- Main frame member of a small racing quadcopter: it joins four motors, two circuit boards, a cage and a battery.
- Datum: its centre, x forward, y left.
- Motors at (±43, ±43), 14.2 mm across, each on four M2 screws from below on a 9 mm circle. At the front left these stand at 20°, 110°, 200° and 290° from forward; the others mirror it. The shaft's end, with a 3.2 mm clip on it, hangs 1.3 mm below each motor's foot.
- Boards: M2 screws on a 20 mm square at the centre.
- Cage: M2 screws from below at (±22.5, ±2.5). Its feet stand on top at x 17.5 to 28.8 and y 10 to 12, mirrored.
- A 12 mm strap, 1.2 mm thick, crosses the top between the board screws and holds a 17 mm wide pack underneath. The pack lies on a 2 mm rubber pad, glued to the base, in which the 1.3 mm high screw heads are sunk.
- Load: 1.8 N upward at each motor; crashes outdoors.
- 300 a year. It is a crash spare: material €5 at most.

The base is drawn in phenolic laminate for its low cost, routed as one flat 3 mm plate with no joints at the arms.

Each arm is 7.5 mm wide and leaves the body near its corner at 58° to the nose, which keeps it shorter than a 45° arm. Full thrust on the 30 mm lever gives 1.8 × 30 / 11.25 = 4.8 MPa. A blow of about 40 N breaks the arm. That is too little for a craft that crashes, and the cost limit does not call for it: glass-epoxy sheet (FR4) has a bending strength of at least 340 MPa along its fibres. With the weave at 45° to the nose, every arm lies 13° off the fibres; at a shear strength of about 80 MPa in the sheet's plane that leaves about 260 MPa, so the same arm bears 260 × 11.25 / 30 = 98 N. Cut square to the weave, it would lie 32° off and bear only about 64 N. At roughly €100 to 150 a square metre, the 146 mm square of sheet that the turned 106 by 100 mm blank takes costs at most €3.20. Before it is made, the material must change to 3 mm FR4, cut with its weave at 45° to the nose; the base gains about 5 g.

Radii of 7 and 8 mm ease the arm into the body, and no hole or slot lies in that root. A lobe of 2.7 mm radius surrounds each of the two motor screws that stand beside the arm. A bumper reaches 2.8 mm ahead of a front motor, or behind a rear one, so that it, not the motor, takes a level knock from the front or rear. It does not guard the motor in fast flight: once the craft tips more than about 12° toward the obstacle, the top of the 13.5 mm tall motor leads.

A 4.2 mm hole clears the shaft's clip. The strap slots are 14 by 2 mm at y ±9, which leaves 2 mm to the board screws' holes. The middle has a 7 mm square window.

The model, in build123d:

```python
"""Base. The origin is its centre seen from above; z = 0 is the underside."""

from functools import cache
from math import asin, atan2, cos, radians, sin
from build123d import *

M2_CLEAR = 2.2
BASE_T, BASE_HALF_L, BASE_HALF_W = 3, 30, 14.5
MOTOR_XY = 43
ARM_ANGLE, ARM_W, ARM_OFFSET = 58, 7.5, 3  # the arm's middle passes ahead of a front motor's axis, and behind a rear one's
ARM_ROOT_R, ARM_FLARE_R, ARM_FLARE_AT, SHOULDER_R = 7, 10, 15, 8
LOBE_R, BUMPER_R, BUMPER_AT = 2.7, 2.8, 7
LOBE_GAP_R, LOBE_GAPS = 3, [(3.2, 8.4), (-8, 3.7)]  # hollows between the lobes, from the motor's axis
LEAD_ANGLE = 65  # the motor's leads point this way along the arm
MOTOR_PCD, CLIP_HOLE = 9, 4.2  # 11xx motor mount: 4 x M2 on 9
BASE_WINDOW, BASE_WINDOW_R = 7, 2.5
STRAP_SLOT_Y, STRAP_SLOT_L, STRAP_SLOT_W = 9, 14, 2  # for a 12 mm strap
FOOT_X = 22.5
FOOT_SCREW_Y = 2.5  # two cage screws at each end, near the centre line, so that no hole or slot weakens the arms' roots
ROTORS = [("front right", 1, -1, 1, 75), ("rear right", -1, -1, -1, 95), ("rear left", -1, 1, 1, 219), ("front left", 1, 1, -1, 348)]
STACK = 20
CORNERS = [(sx, sy) for _, sx, sy, _, _ in ROTORS]
STACK_HOLES = [(sx * STACK / 2, sy * STACK / 2) for sx, sy in CORNERS]


def polar(centre, length, angle):
    return centre[0] + length * cos(radians(angle)), centre[1] + length * sin(radians(angle))


def arm(along, out=0):
    """A point of the front left arm: along it from the motor toward the body, and forward of its middle."""
    return polar(polar((MOTOR_XY, MOTOR_XY), -along, ARM_ANGLE), ARM_OFFSET + out, ARM_ANGLE - 90)


MOTOR_SCREWS = [polar((MOTOR_XY, MOTOR_XY), MOTOR_PCD / 2, LEAD_ANGLE - 45 + 90 * k) for k in range(4)]
FOOT_HOLES = [(sx * FOOT_X, sy * FOOT_SCREW_Y) for sx in (1, -1) for sy in (1, -1)]


def outline(*rounds):
    """The face inside a line drawn anticlockwise round circles (x, y, r): r < 0 is a hollow, r = 0 a corner."""
    runs = []
    for (*a, ra), (*b, rb) in zip(rounds, rounds[1:] + rounds[:1]):
        a, b = Vector(a), Vector(b)
        heading = atan2((b - a).Y, (b - a).X) + asin((ra - rb) / (b - a).length)
        out = Vector(sin(heading), -cos(heading))
        runs.append((a + out * ra, b + out * rb))
    with BuildSketch() as face:
        with BuildLine():
            for (start, end), (following, _) in zip(runs, runs[1:] + runs[:1]):
                Line(start, end)
                if (following - end).length > 1e-6:
                    TangentArc(end, following, tangent=end - start)
        make_face()
    return face.sketch


def base_outline():
    sine, cosine = sin(radians(ARM_ANGLE)), cos(radians(ARM_ANGLE))
    root_at = (arm(0, -ARM_W / 2 - ARM_ROOT_R)[1] - BASE_HALF_W - ARM_ROOT_R) / sine
    shoulder_at = (arm(0, ARM_W / 2 + SHOULDER_R)[0] - BASE_HALF_L - SHOULDER_R) / cosine
    gaps = [(MOTOR_XY + x, MOTOR_XY + y, -LOBE_GAP_R) for x, y in LOBE_GAPS]
    quarter = [(*arm(shoulder_at, ARM_W / 2 + SHOULDER_R), -SHOULDER_R), (*arm(-BUMPER_AT, ARM_W / 2 - BUMPER_R), BUMPER_R),
               gaps[0], (*MOTOR_SCREWS[1], LOBE_R), gaps[1], (*MOTOR_SCREWS[2], LOBE_R),
               (*arm(ARM_FLARE_AT, -ARM_W / 2 - ARM_FLARE_R), -ARM_FLARE_R), (*arm(root_at, -ARM_W / 2 - ARM_ROOT_R), -ARM_ROOT_R)]
    half = quarter + [(-x, y, r) for x, y, r in reversed(quarter)]
    return outline(*half, *[(-x, -y, r) for x, y, r in half])


@cache
def make_base():
    with BuildPart() as base:
        with BuildSketch():
            add(base_outline())
            RectangleRounded(BASE_WINDOW, BASE_WINDOW, BASE_WINDOW_R, mode=Mode.SUBTRACT)
            with Locations((0, STRAP_SLOT_Y), (0, -STRAP_SLOT_Y)):
                SlotOverall(STRAP_SLOT_L, STRAP_SLOT_W, mode=Mode.SUBTRACT)
        extrude(amount=BASE_T)
        with Locations(*STACK_HOLES, *FOOT_HOLES, *[(sx * x, sy * y) for x, y in MOTOR_SCREWS for sx, sy in CORNERS]):
            Hole(M2_CLEAR / 2)
        with GridLocations(2 * MOTOR_XY, 2 * MOTOR_XY, 2, 2):
            Hole(CLIP_HOLE / 2)
    return base.part


result = make_base()
```
